Two legs at one end of a children's games table need a tie, so that they share a sideways push from the players.
- Both legs offer a flat inner face in one common plane. Each face runs from 164 mm to about 122 mm from the table's centre line.
- Each has a 6.5 mm hole through its 9 mm board, 150 mm from the centre line.
- Other boards of the legs stand at right angles to these faces, 328 mm apart, and close the space at both ends.
- Force: about 25 N along the tie, either way. A harder push tips the table first.
- The tie must come off with hand tools when the table is packed.
- It is in sight, in a dry room. Two go in each table, 40,000 a year.

A 25 N pull or push is tiny for any board, so cost and looks decide. I take a plain strip of 9 mm MDF, 40 mm high, sawn to length and painted. Nothing needs routing.

It is 327 mm long, which leaves 0.5 mm at each end between the legs' side boards, so it drops in without forcing them apart. Two 6.5 mm holes, 300 mm apart and drilled in a jig, take one M6 bolt each with two washers and a nut. The holes lie 13.5 mm from the ends, about two bolt diameters, and midway up the strip. A 16 mm washer therefore sits fully on the board.

Since both leg faces lie in one plane, the strip needs no bevel or twist, and either face can go outward. One bolt an end does not make a stiff corner. It ties the legs so that they move together; their own bolted heads resist the sway.

The part in CadQuery (millimetres):

```python
"""Brace."""

import cadquery as cq

WIDTH = 370
BOARD = 12
PANEL = 9
INNER_Y = WIDTH / 2 - BOARD
BRACE_HEIGHT = 40
BRACE_BOLT_Y = 150
BRACE_LENGTH = 2 * (INNER_Y - PANEL) - 1
BOLT_HOLE = 6.5

result = (
    cq.Workplane("XY")
    .rect(BRACE_LENGTH, BRACE_HEIGHT)
    .pushPoints([(-BRACE_BOLT_Y, 0), (BRACE_BOLT_Y, 0)])
    .circle(BOLT_HOLE / 2)
    .extrude(PANEL)
)
```
